This part closes the cockpit of a foam radio-controlled glider and comes off at every battery change, by hand and without tools.

Datum: y aft from the nose, z up from the wing's underside. The opening has a flat sill at z −13, from y 72 to 216. Both end faces lean 30° aft as they rise. The hatch below is 20 mm to each side at y 88 and 30 mm to each side from y 130 to 202. A 6 × 3 mm magnet lies flush in the sill at y 209. At y 192 each side of the fuselage has a finger notch, 14 mm long and 5 mm deep below the sill, which bares about 6 mm of the canopy's underside to lift it by.

The outside continues the fuselage: top at z 11, 28 and 38 at y 105, 165 and 235, about 90 mm wide. It carries 0.5 mm glazing from y 86 to 212, and a pilot figure with a 6 mm peg, 3.5 long, at y 178. It must stay on at 20 m/s. Yearly need: 20,000.

The leaning end faces do half the fastening. The nose deck overhangs the front edge, so the base hooks under it and a pair of magnets at the rear holds the rest: the one in the sill, and a second of the same size glued flush into the base's 3 mm deep pocket, unlike poles facing. It lifts off up and aft along the rake.

It is bead foam, light and moulded like the fuselage round it, with a 0.3 mm gap at each end. A 4 mm deep plug with tapered sides drops into the hatch and locates it sideways. The plug stops 4 mm short of the hatch's rear edge, because lifting it out along the 30° rake carries it 2.3 mm aft.

The cockpit is cut right across between a coaming and a head rest. Its floor is 9 mm above the sill, so the 4 mm deep peg hole still has 5 mm of foam beneath it, plus the plug. A rebate 0.58 mm deep lets the glazing lie flush.

CAD program (CadQuery, mm):

```python
"""Canopy base."""

import math
import cadquery as cq

HULL = [  # y, top, belly, half width, fullness of the lower half
    (0.1, -57, -61, 2.8, 2.1), (4, -46, -71, 18, 2.2), (12, -37, -77, 28, 2.3), (28, -26, -81, 36, 2.5), (55, -11, -84, 42, 2.7),
    (105, 11, -86, 45, 2.8), (165, 28, -87, 46, 2.9), (235, 38, -86, 45, 3), (305, 40, -84, 42, 3), (375, 30, -81, 39, 3),
    (435, 7, -77, 36, 3), (500, -16, -74, 32, 3), (600, -22, -69, 27, 2.9), (720, -24, -63, 22, 2.8), (800, -24, -60, 20, 2.7), (886, -24, -59, 19, 2.6)]
CROWN = 2.4  # fullness of the upper half
COCKPIT_SIDE = 30
SILL, COCKPIT, COCKPIT_RAKE = -13, (72, 216), 30
HATCH = [(88, 20), (130, COCKPIT_SIDE), (202, COCKPIT_SIDE)]  # y, half width
CANOPY_MAGNET = 209
CANOPY_GAP = 0.3
GLAZING, GLAZED, CANOPY_FLOOR, PILOT_AT = 0.5, (86, 212), 9, 178


def sin(degrees):
    return math.sin(math.radians(degrees))


def cos(degrees):
    return math.cos(math.radians(degrees))


def tan(degrees):
    return math.tan(math.radians(degrees))


def row_at(rows, t, along=lambda v: v):
    """The row at t, on smooth curves through the rows that never overshoot them."""
    knots = [along(r[0]) for r in rows]
    rates = [[(v - u) / (t1 - t0) for u, v in zip(a[1:], b[1:])] for a, b, t0, t1 in zip(rows, rows[1:], knots, knots[1:])]
    slopes = [rates[0], *([2 * p * q / (p + q) if p * q > 0 else 0 for p, q in zip(a, b)] for a, b in zip(rates, rates[1:])), rates[-1]]
    k = min(max(sum(along(t) > v for v in knots) - 1, 0), len(rows) - 2)
    h = knots[k + 1] - knots[k]
    f = (along(t) - knots[k]) / h
    return (t, *((1 + 2 * f) * (1 - f) ** 2 * a + f * (1 - f) ** 2 * h * p + f * f * (3 - 2 * f) * b + f * f * (f - 1) * h * q
                 for a, b, p, q in zip(rows[k][1:], rows[k + 1][1:], slopes[k], slopes[k + 1])))


def steps(first, last, count):
    """Stations from first to last."""
    return [first + (last - first) * k / (count - 1) for k in range(count)]


def oval(y, top, bottom, half, below, above):
    """A section across y; below and above: 2 is an ellipse, 4 nearly square."""
    points = []
    for angle in range(180, 540, 15):
        n = above if sin(angle) > 0 else below
        r = (abs(cos(angle)) ** n + abs(sin(angle)) ** n) ** (-1 / n)
        points.append(cq.Vector(half * r * cos(angle), y, (top + bottom) / 2 + (top - bottom) / 2 * r * sin(angle)))
    edge = cq.Edge.makeSpline(points, periodic=True, parameters=[float(k) for k in range(len(points) + 1)])
    return cq.Wire.assembleEdges([edge])


def hull_row(y):
    return row_at(HULL, y, math.sqrt)


def hull(wall, first, last, count):
    """The pod and boom between two stations, made smaller all round by wall."""
    sections = []
    for y in steps(first, last, count):
        _, top, belly, half, full = hull_row(y)
        ahead = hull_row(y + 0.01)
        lean = math.atan((ahead[1] - top - ahead[2] + belly + 2 * (ahead[3] - half)) / 0.04)
        inward = wall * math.cos(lean)
        sections.append(oval(y + wall * math.sin(lean), top - inward, belly + inward, half - inward, full, CROWN))
    return cq.Solid.makeLoft(sections)


def span_box(x, y, z):
    """A box between two values on each axis."""
    return cq.Workplane("XY", origin=(x[0], y[0], z[0])).box(x[1] - x[0], y[1] - y[0], z[1] - z[0], centered=False)


def outline(stations):
    """A plan that is symmetric about the centre line, from (y, half width)."""
    return [*((w, y) for y, w in stations), *((-w, y) for y, w in stations[::-1])]


def cockpit(gap=0.0):
    """The canopy's place: its front hooks under the nose deck, and it lifts off up and aft."""
    front, rear, rise = COCKPIT[0] + gap, COCKPIT[1] - gap, 70
    return (
        cq.Workplane("YZ")
        .polyline([(front, SILL), (rear, SILL), (rear + rise * tan(COCKPIT_RAKE), SILL + rise), (front + rise * tan(COCKPIT_RAKE), SILL + rise)])
        .close()
        .extrude(60, both=True)
    )


def canopy_skin(wall):
    return cq.Workplane(obj=hull(wall, COCKPIT[0] - 15, COCKPIT[1] + 50, 12))


# rebate for the glazing
rebate = span_box((-60, 60), (GLAZED[0] - 0.2, GLAZED[1] + 0.2), (SILL - 1, 60)).cut(canopy_skin(GLAZING + 0.08))

# the cockpit between coaming and head rest
floor = SILL + CANOPY_FLOOR
opening = (
    cq.Workplane("YZ")
    .polyline([(112, 50), (118, floor), (PILOT_AT + 17, floor), (PILOT_AT + 21, 50)])
    .close()
    .extrude(60, both=True)
)

# plug that locates it in the hatch
plug = (
    cq.Workplane("XY", origin=(0, 0, SILL))
    .polyline(outline([(HATCH[0][0] + 0.5, HATCH[0][1] - 0.5), (HATCH[1][0], HATCH[1][1] - 0.5), (HATCH[2][0] - 4, HATCH[2][1] - 0.7)]))
    .close()
    .extrude(-4, taper=10)
)

base = (
    cockpit(CANOPY_GAP)
    .intersect(canopy_skin(0))
    .cut(rebate)
    .cut(opening)
    .union(plug)
    .cut(cq.Workplane("XY", origin=(0, CANOPY_MAGNET, SILL)).circle(3.05).extrude(3, both=True))
    .cut(cq.Workplane("XY", origin=(0, PILOT_AT, floor)).circle(3.05).extrude(4, both=True))
)

result = base
```
